- Fairing over the front end of a drone's boom, with a lift motor and its controller inside.
- Datum: rear joint plane, at the underside of the boom's tube; x forward, z up.
- Tube: 20 wide, 30 high, ends at x = 325, carries all motor loads. Its underside has a 2.3 mm pilot hole at x = 40.
- Rear neighbour: 58.4 mm wide, z = -8.3 to 66.7, with a 12 mm spigot.
- Motor: 88 mm diameter, axis at x = 265, from z = -4 down to -54; its rotor turns below. Its mounting plate has 12 mm wide ears on the tube, with screws 51 mm fore and aft of the axis, driven from below.
- Controller: 70 x 30 x 18 on the tube's top at x = 110. Leads run forward above the tube.
- Both need cooling air. Rain must drain.
- The pod comes off for service.
- 60 a year.

The tube takes thrust and torque, so the pod only has to keep its shape in wind and downwash. A wall of 1.2 mm in sintered PA12 does that. The slim boom swells into an open-bottomed bulge round the motor, and sintering makes both in one piece.

The bulge ends at z = -50, so the motor stands 4 mm out of it and the rotor stays clear. Inside it leaves at least 2 mm round the spinning bell. A 13 mm wide slot, 115 mm long, lets the plate's ears up to the tube and a key reach their screws.

The pod slides over the tube from the front onto the spigot. A bulkhead at x = 161 fits round the tube with 0.15 mm to spare and steadies it, with an opening above for the leads. One tapping screw from below, in a boss at x = 40, holds it. The motor goes in after the pod, from below. For service it comes out first, and its leads must part at the motor, as they run through the bulkhead.

Five slots of 40 x 4 mm under the controller's rear end let air in. The motor draws it forward. Water leaves by these slots, by the bulge's open bottom and by a 6 mm hole down through the floor at x = 156, on the centre line. The floor falls toward the bulkhead, which is closed below the tube: without that hole, a pool up to 7 mm deep would stay behind it.

CAD program (CadQuery, mm):

```python
"""Front pod. Slides over the tube onto the rear neighbour's spigot, and is held by one screw from below.
Drawn on the aircraft's datum: the brief's zero lies at x = 75, z = 522."""

import math
import cadquery as cq

BOOM = [(518, 0, 523, 523, 523, 2, 2), (502, 11, 512, 537, 524, 2, 2), (460, 22, 497, 556, 527, 2.1, 2), (420, 28, 485, 566, 530, 2.2, 1.9), (380, 30, 477, 573, 534, 2.3, 1.9),
        (300, 31, 486, 581, 541, 2.4, 2.1), (240, 31, 502, 584, 545, 2.5, 2.4), (160, 30, 510, 586, 548, 2.5, 2.5), (20, 29, 515, 590, 552, 2.5, 2.6), (-200, 29, 517, 592, 554, 2.5, 2.6),
        (-420, 29, 517, 592, 554, 2.5, 2.6), (-600, 30, 511, 589, 551, 2.5, 2.5), (-690, 31, 493, 586, 546, 2.4, 2.1), (-760, 31, 478, 580, 541, 2.4, 1.9), (-820, 30, 484, 573, 535, 2.3, 2),
        (-890, 23, 499, 557, 528, 2.1, 2.1), (-935, 12, 511, 539, 525, 2, 2), (-950, 0, 525, 525, 525, 2, 2)]
BOOM_BULGE = [(0, 49, 48.5), (12, 52, 49), (24, 61, 48.5), (36, 74, 46.5), (48, 86, 41.5), (60, 93, 35), (72, 95, 28.5), (84, 94, 22)]
FRONT_X = 340
BOOM_RIM = 472
WALL = 1.2
SPLIT = 0.09
BOOM_JOINTS = (75, -465)  # cross seams that fit the booms into the printer
BOOM_TUBE = (20, 30, 1.5)
BOOM_TUBE_Z = 522
VENT = (40, 4)
VENT_PITCH = 7
VENT_AHEAD = 42
LIFT_MOTOR_HIGH = 50
PLATE_EAR = 51
ESC_XS = (185, -640)
SIDES = (1, -1)  # port, starboard


def spaced(first, last, steps):
    return [first + (last - first) * k / steps for k in range(steps + 1)]


def bisect(values, at):
    """How many of the rising values lie at or below a place."""
    return sum(v <= at for v in values)


def running(lengths):
    """The running total of some lengths, from zero."""
    totals = [0]
    for length in lengths:
        totals.append(totals[-1] + length)
    return totals


def blend(knots, rows, at):
    """The row at a place between the given ones, on curves that never overshoot them."""
    k = min(max(bisect(knots, at) - 1, 0), len(knots) - 2)
    rate = lambda i: [(b - a) / (knots[i + 1] - knots[i]) for a, b in zip(rows[i], rows[i + 1])]
    slope = lambda i: [2 * p * q / (p + q) if p * q > 0 else 0 for p, q in zip(rate(max(i - 1, 0)), rate(min(i, len(knots) - 2)))]
    h = knots[k + 1] - knots[k]
    t = (at - knots[k]) / h
    return [(1 + 2 * t) * (1 - t) ** 2 * a + t * (1 - t) ** 2 * h * p + t * t * (3 - 2 * t) * b + t * t * (t - 1) * h * q
            for a, b, p, q in zip(rows[k], rows[k + 1], slope(k), slope(k + 1))]


def along(rows, x):
    """A measure of length that runs faster toward a round end."""
    front = math.sqrt(max(rows[0][0] - x, 0)) if rows[0][1] == 0 else -x
    return front - (math.sqrt(max(x - rows[-1][0], 0)) if rows[-1][1] == 0 else 0)


def row_at(rows, x, wall=0.0):
    """The section of a body at x, taken in by wall. It moves along the body as the skin's normal does."""
    knots = [along(rows, r[0]) for r in rows]
    ahead, here, behind = (blend(knots, [r[1:] for r in rows], along(rows, x + d)) for d in (0.02, 0, -0.02))
    slopes = [way * (a - b) / 0.04 for a, b, way in zip(ahead, behind, (1, -1, 1))]
    shift = wall * math.sin(math.atan(slopes[0]))
    return (x + shift, *(v + way * (s * shift - wall * math.hypot(1, s)) for v, s, way in zip(here, slopes, (1, -1, 1))), *here[3:])


def outline(row, count):
    """Points (y, z) on the port half of a section, at even steps from keel to crown."""
    _, half, low, high, mid, above, below = row
    fine = []
    for k in range(401):
        n, rise = (below, low - mid) if k < 200 else (above, high - mid)
        y = half * math.sin(math.pi * k / 400) ** (2 / n) if k < 400 else 0
        fine.append((y, mid + rise * (abs(math.cos(math.pi * k / 400)) ** (2 / n) if k != 200 else 0)))
    run = running(math.dist(a, b) for a, b in zip(fine, fine[1:]))
    spots = [(bisect(run, s) - 1, s) for s in spaced(0, run[-1], count)[1:-1]]
    return [fine[0], *(tuple(a + (b - a) * (s - run[i]) / (run[i + 1] - run[i]) for a, b in zip(fine[i], fine[i + 1])) for i, s in spots), fine[-1]]


def section(row, count):
    points, edges = outline(row, count), []
    for side in SIDES:
        ways = [cq.Vector(0, way * side, 0) * math.dist(*points[:2]) for way in (1, -1)]
        edges.append(cq.Edge.makeSpline([cq.Vector(row[0], side * y, z) for y, z in points], tangents=ways, parameters=list(range(count + 1)), scale=False))
    return cq.Wire.assembleEdges(edges)


def body(rows, rear, wall=0.0, steps=22, count=10):
    """A smooth solid through the rows from the nose to rear; with wall, the room inside it."""
    front = rows[0][0] - 0.3 - wall
    fine = [front + (rear - front) * (1 - math.cos(t)) / 2 for t in spaced(0, math.pi, 200)]
    halves = [row_at(rows, x)[1] for x in fine]
    run = running(math.hypot(b - a, 2.5 * (v - u)) for a, b, u, v in zip(fine, fine[1:], halves, halves[1:]))
    places = [blend(run, [[x] for x in fine], s)[0] for s in spaced(0, run[-1], steps)]
    return cq.Solid.makeLoft([section(row_at(rows, x, wall), count) for x in places])


def bulge(rows, x, rim, wall=0.0):
    rows = [(rim + z - wall * (k in (0, len(rows) - 1)), a - 1.3 * wall, b - 1.1 * wall) for k, (z, a, b) in enumerate(rows)]
    return cq.Solid.makeLoft([
        cq.Wire.assembleEdges([cq.Edge.makeEllipse(a, b, pnt=cq.Vector(x, 0, z), dir=cq.Vector(0, 0, 1), xdir=cq.Vector(-1, 0, 0))])
        for z, a, b in rows
    ])


def upright(x, z, d, length):
    """A round bar on the centreline, drawn up from z, or down if length is negative."""
    return cq.Workplane("XY", origin=(x, 0, z)).circle(d / 2).extrude(length)


def ear_notch(x, rim):
    """The motor plate's ears go up through these notches, and so does the key for its screws."""
    return cq.Workplane("XY", origin=(x, 0, rim - 2)).slot2D(2 * PLATE_EAR + 13, 13).extrude(LIFT_MOTOR_HIGH + 2)


def boom_bulkhead(x):
    return cq.Workplane("XY", origin=(x, 0, 480)).box(2, 80, 120, centered=(True, True, False))


def vents(x, count, top):
    """Air inlets in a pod's underside. The motor's bell draws the air over the controller and through the windings."""
    return cq.Workplane("XY", origin=(x, 0, 480)).rarray(1, VENT_PITCH, 1, count).slot2D(*VENT).extrude(top - 480)


def boom_ways(x0, x1):
    """The tube's way through the bulkheads, and the cables' above it."""
    w, h, _ = BOOM_TUBE
    plane = cq.Workplane("YZ", origin=(x0, 0, BOOM_TUBE_Z))
    tube = plane.center(0, h / 2).rect(w + 0.3, h + 0.3).extrude(x1 - x0)
    cables = cq.Workplane("YZ", origin=(x0, 0, BOOM_TUBE_Z)).center(0, h + 12).rect(30, 18).extrude(x1 - x0)
    return tube.union(cables)


motor, joint = FRONT_X, BOOM_JOINTS[0]
POD_SCREW_X, POD_SCREW_Z = joint + 40, BOOM_TUBE_Z - 3
bulkhead = motor - 104

room = (
    cq.Workplane(obj=body(BOOM, joint + SPLIT - 1, wall=WALL))
    .union(cq.Workplane(obj=bulge(BOOM_BULGE, motor, BOOM_RIM, WALL)))
    .cut(boom_bulkhead(bulkhead))
    .cut(upright(POD_SCREW_X, POD_SCREW_Z + 3, 11, -30))
)
cable_holes = (
    cq.Workplane("YZ", origin=(bulkhead - 2, 0, BOOM_TUBE_Z))
    .pushPoints([(s * 20, 20) for s in SIDES])
    .circle(13 / 2)
    .extrude(4)
)

result = (
    cq.Workplane(obj=body(BOOM, joint + SPLIT))
    .union(cq.Workplane(obj=bulge(BOOM_BULGE, motor, BOOM_RIM)))
    .cut(room)
    .cut(boom_ways(bulkhead - 2, bulkhead + 2))
    .cut(ear_notch(motor, BOOM_RIM))
    .cut(upright(POD_SCREW_X, POD_SCREW_Z, 6.4, -30))
    .cut(upright(POD_SCREW_X, POD_SCREW_Z, 3.2, 4))
    .cut(vents(ESC_XS[0] - VENT_AHEAD, 5, BOOM_TUBE_Z))
    .cut(cable_holes)
    .cut(upright(bulkhead - 5, BOOM_TUBE_Z, 6, -30))  # drains the floor's low end, at the bulkhead
)
```
